The power switch on a forearm pod has a lever too small for a finger. Design the cap that the wearer pushes with the other hand, often without looking.

The switch sits behind a flat wall. Its lever is 3 mm square, stands 2.6 mm out of the wall and travels 3 mm, 1.5 mm to each side of the middle. The lever passes through an opening 6.6 mm long and 3.6 mm wide, which should stay covered. Two M2 screws hold the switch, 9.5 mm to each side of the middle on the line of travel. Their heads are 4 mm across and stand 1.6 mm out of the wall.

The cap moves with the lever and must not rub on the wall. A few newtons of thumb force are all it sees. Keep it within 40 × 12 mm and 5 mm off the wall. We need 24 a year.

A cap long enough to find by touch has to pass over the screw heads, so it is hollowed for them. It measures 32 × 9 × 3.2 mm and floats 0.3 mm off the wall.

The pocket for the lever is 3.3 mm square and 2.3 mm deep, so the lever's end sets that gap, and the cap is glued on there. Each screw head has a pocket 8 mm long, 5 mm wide and 1.8 mm deep. With 1.5 mm of travel each way, that leaves 0.5 mm at the ends and 0.5 mm above the head. The solid middle covers the wall's opening at both ends of travel.

It is printed solid in PETG with its outer face on the bed. The face that is seen and touched comes out smooth, and the pockets lie on top without support.

CAD program (CadQuery, mm):

```python
"""Switch slider."""

import cadquery as cq

SWITCH_TRAVEL = 3
SWITCH_PITCH = 19
SLIDER = (32, 9, 3.2)
UP = (True, True, False)
SWITCH_LEVER = (3, 4.4)

slider = cq.Workplane("XY").box(*SLIDER, centered=UP).edges("|Z").fillet(1)

screw_room = (  # room for the switch's screw heads
    cq.Workplane("XY")
    .pushPoints([(side * SWITCH_PITCH / 2, 0) for side in (-1, 1)])
    .box(SWITCH_TRAVEL + 5, 5, 1.8, centered=UP)
)
lever_room = cq.Workplane("XY").box(SWITCH_LEVER[0] + 0.3, SWITCH_LEVER[0] + 0.3, 2.3, centered=UP)

result = slider.cut(screw_room).cut(lever_room)
```
